Behind the thin door of a drone's hot-food box goes an insulating slab that also carries the seal. Datum: the middle of the opening's lower edge, x right, z up; depth counts inward from the door's inner face. All in mm.
- The opening is 280 × 210. Stops at the top reach down to z = 205.
- The slab is glued to the door and swings with it about the hinges' axis, at z = 0.75 and 3.05 outside the door's inner face.
- The food tub's front flange lies at depth 18.8. Its rim runs from x = ±127.5 to ±139.5 and from z = 1 to 13 at the bottom, and from z = 197.5 to 209.5 at the top.
- A soft strip, 6 × 6, on the slab must be squeezed by a third against that flange.
- Rivet tails stand 2.4 out of the door at z = 7.35.
- The door has a finger notch, 36 wide, from z = 192.5 up.
- Food at 75 °C; 300 a year.

The job is insulation at little weight, so the slab is moulded in bead foam. Its thickness follows from the seal: a 6 mm strip squeezed by a third needs a 4 mm gap, and 18.8 − 4 leaves 14.8 mm of foam.

At 276 mm wide, and from z = 3.5 to 204, it laps the tub's rim all round and gives the strip a full seat. It still clears the frame by 2 mm at each side and, when shut, the stops by 1 mm. As the door opens, the slab's inner top edge rises to z = 204.5 and passes the stops with 0.5 mm to spare. The strip, whose top lies at z = 203.5, has only 0.1 mm there once it is free; it is soft, and yields if it brushes them. The slab's sides have 1° of draft and its corners 8 mm radii.

Two hollows face the door. A rebate 3 mm deep along the bottom clears the rivet tails, so the slab lies flat for gluing. Behind the notch a pocket 9 mm deep gives a finger room to hook the door. About 6 mm of foam remains there, so the box stays closed.

CAD program (FreeCAD, mm):

```python
"""Door liner. A foam slab that is glued to the door, and laps the tub's flange all round.

Here y is the brief's z + 236, and z is 14.8 less the brief's depth: the door's inner face is z = 14.8, and the strip sticks to the face at z = 0.
"""

import math

import FreeCAD as App
import Part
from FreeCAD import Vector

BOX_W = 320
BOX_Z = 216
BOX_H = 250
BAR = 20
BOX_TOP = BOX_Z + BOX_H
TUB_DRAFT = 1
SEAL_GAP = 4
DOOR_T, DOOR_GAP, DOOR_HINGES = 1.2, 1.5, (-100, 0, 100)
DOOR_NOTCH = (36, 16)  # for a finger: width and height
HINGE_HOLE = (6.6, 10)
DOOR_AXIS_Z = BOX_Z + BAR + DOOR_GAP / 2
DOOR_STOP = (20, 10, 5)


def oblong(a, b, z, radius=0):
    if not radius:
        corners = [(a[0], b[0]), (a[1], b[0]), (a[1], b[1]), (a[0], b[1]), (a[0], b[0])]
        return Part.makePolygon([Vector(x, y, z) for x, y in corners])
    low_x, high_x = a[0] + radius, a[1] - radius
    low_y, high_y = b[0] + radius, b[1] - radius
    centres = [(high_x, high_y), (low_x, high_y), (low_x, low_y), (high_x, low_y)]
    arcs = [
        Part.makeCircle(radius, Vector(x, y, z), Vector(0, 0, 1), 90 * i, 90 * (i + 1))
        for i, (x, y) in enumerate(centres)
    ]
    edges = []
    for arc, following in zip(arcs, arcs[1:] + arcs[:1]):
        start = arc.valueAt(arc.LastParameter)
        end = following.valueAt(following.FirstParameter)
        edges += [arc, Part.makeLine(start, end)]
    return Part.Wire(edges)


def drafted(a, b, down, taper, radius=0):
    """Extrudes an oblong down from the liner's rim, narrowing on the way."""
    inset = down * math.tan(math.radians(taper))
    small = oblong(
        (a[0] + inset, a[1] - inset),
        (b[0] + inset, b[1] - inset),
        LINER_RIM - down,
        radius - inset if radius else 0,
    )
    return Part.makeLoft([small, oblong(a, b, LINER_RIM, radius)], True, True)


SIDES = (1, -1)
INNER_W = BOX_W - 2 * BAR
TUB_TOP = BOX_TOP - BAR
DOOR_LOW, DOOR_TOP = BOX_Z + BAR + DOOR_GAP, BOX_TOP - BAR - DOOR_GAP
DOOR_RIVETS = [(x + s * HINGE_HOLE[1], DOOR_AXIS_Z + HINGE_HOLE[0]) for x in DOOR_HINGES for s in SIDES]
LINER_RIM = BAR - DOOR_T - SEAL_GAP
LINER_HALF, LINER_Z = INNER_W / 2 - DOOR_GAP - 0.5, (DOOR_LOW + 2, TUB_TOP - DOOR_STOP[2] - 1)


def liner_room():
    """The way for a finger at the top, and a rebate for the rivets at the bottom."""
    notch = drafted((-DOOR_NOTCH[0] / 2, DOOR_NOTCH[0] / 2), (DOOR_TOP - DOOR_NOTCH[1] - 6, BOX_TOP), 9, 2, 5)
    rebate = drafted((-BOX_W / 2, BOX_W / 2), (BOX_Z, DOOR_RIVETS[0][1] + 4), 3, 2)
    return Part.makeCompound([notch, rebate])


liner = drafted((-LINER_HALF, LINER_HALF), LINER_Z, LINER_RIM, TUB_DRAFT, 8)
liner = liner.cut(liner_room())

result = liner
Part.show(result)
```
